A cold cathode vacuum gauge collects its ions on an earthed sleeve round a high voltage rod. Design that sleeve.
- It slides into a steel body bored 24 mm.
- Two flat end plates, 23.8 mm in diameter, bound it; the space between them is 46.3 mm long, and the plates must stay square to the axis.
- The rod on the axis is 2.5 mm thick and carries about 3 kV. The discharge wants as wide a space round it as the bore allows.
- An axial magnetic field of about 0.17 T has to pass through undisturbed.
- Ions strike the inside and process gas leaves deposits. A technician pushes the sleeve out by hand, cleans it with solvent and puts it back.
- Use is at 5 to 60 °C in high vacuum; 5,000 are needed a year.

The sleeve carries almost no load, so the wall can be thin and leave the room to the discharge. I take drawn and annealed 304 tube, 23.8 mm outside with a 0.5 mm wall. That gives a 22.8 mm bore and 10.15 mm from the rod to the cathode. Annealed 304 is practically non-magnetic, so the field passes, and it bears solvent and discharge.

The outside leaves 0.1 mm all round in the 24 mm bore, enough to slide out by hand while still touching the earthed body. The length is 46.1 mm, 0.2 mm less than the space, so the end plates are never forced.

Only the ends need work. They are cut square on the lathe as the piece is parted off, because the plates stand on them. There are no holes or lips to trap deposits.

The model, in CadQuery:

```python
"""Cathode tube."""

import cadquery as cq

STEP_Z = 53
CLIP_Z = 4.5
CLIP_T = 1.2
CATHODE_D = 23.8
CATHODE_T = 0.5
END_PLAY = 0.2
CATHODE_Z = CLIP_Z + CLIP_T + CATHODE_T
CATHODE_L = STEP_Z - END_PLAY - CATHODE_T - CATHODE_Z
outside = CATHODE_D
bore = CATHODE_D - 2 * CATHODE_T
length = CATHODE_L

result = (
    cq.Workplane("XY")
    .circle(outside / 2)
    .circle(bore / 2)
    .extrude(length)
)
```
